Someone will one day keep unscrewing the hand shut-off on our CO2 regulator. This part must stop the spindle from coming out under pressure.

Datum: the face of the boss, depths inward. The boss is tapped M12 x 1 with full thread to 5.5 mm, then 2.5 mm of incomplete thread. The spindle has a 6.9 mm shank that turns and slides through the part. Behind the shank is a 9.9 mm piston; its end lies 8.5 mm deep when the valve is shut and must be stopped after 2 mm of travel.

Outside, a knob leaves a space 21 mm in diameter and 5 mm high. Turned hard, the spindle pushes with about 600 N. The part must not unscrew with it. Fitted by hand tool, 20,000 a year.

The stop has to sit 6.5 mm deep, and a screwed bush puts it there without any adjustment. It is turned from 14 mm hexagon brass, C360, and locked with thread compound so that the spindle can't carry it round.

The head is 2.5 mm high, half of the space under the knob, and its corners fit well within 21 mm. Below it come a 1.5 mm thread relief and the M12 x 1 thread, ending at 6.5 mm. The 7 mm bore clears the shank by 0.1 mm and leaves a ring of about 38 mm² for the piston to land on: 16 MPa at 600 N.

One compromise: behind its 0.7 mm chamfer the first full crest stands at 5.8 mm, which is 0.3 mm into the incomplete thread. Whether the head seats must be checked on the first bodies.

CAD program (CadQuery, mm):

```python
"""Spindle retainer."""

from math import cos, radians, tan
import cadquery as cq

FINE = 1  # pitch of the small metric threads
RETAINER_M = 12
LEAD = 0.7
NECK_W = 1.5
NECK_CUT = 1.4 * FINE
SHANK_D = 7
RETAINER_AF, RETAINER_HEAD, RETAINER_L = 14, 2.5, 6.5


def hexagon(af, z0, z1):
    """Hexagon bar with its corners turned off at 30 degrees."""
    corner, flat = af / cos(radians(30)), 0.97 * af
    drop = (corner + 1 - flat) / 2 * tan(radians(30))
    turned = spun((0, z0), (flat, z0), (corner + 1, z0 + drop), (corner + 1, z1 - drop), (flat, z1), (0, z1))
    return cq.Workplane("XY", origin=(0, 0, z0)).polygon(6, corner).extrude(z1 - z0).intersect(turned)


def spun(*corners):
    """A solid of revolution through (diameter, z)."""
    return (
        cq.Workplane("XZ")
        .polyline([(d / 2, z) for d, z in corners])
        .close()
        .revolve(360, (0, 0, 0), (0, 1, 0))
    )


retainer = (
    hexagon(RETAINER_AF, 0, RETAINER_HEAD)
    .faces("<Z")
    .workplane()
    .circle((RETAINER_M - NECK_CUT) / 2)
    .extrude(NECK_W)
    .faces("<Z")
    .workplane()
    .circle(RETAINER_M / 2)
    .extrude(RETAINER_L - NECK_W)
    .faces("<Z")
    .edges()
    .chamfer(LEAD)
    .faces(">Z")
    .workplane()
    .hole(SHANK_D)
)

result = retainer
```
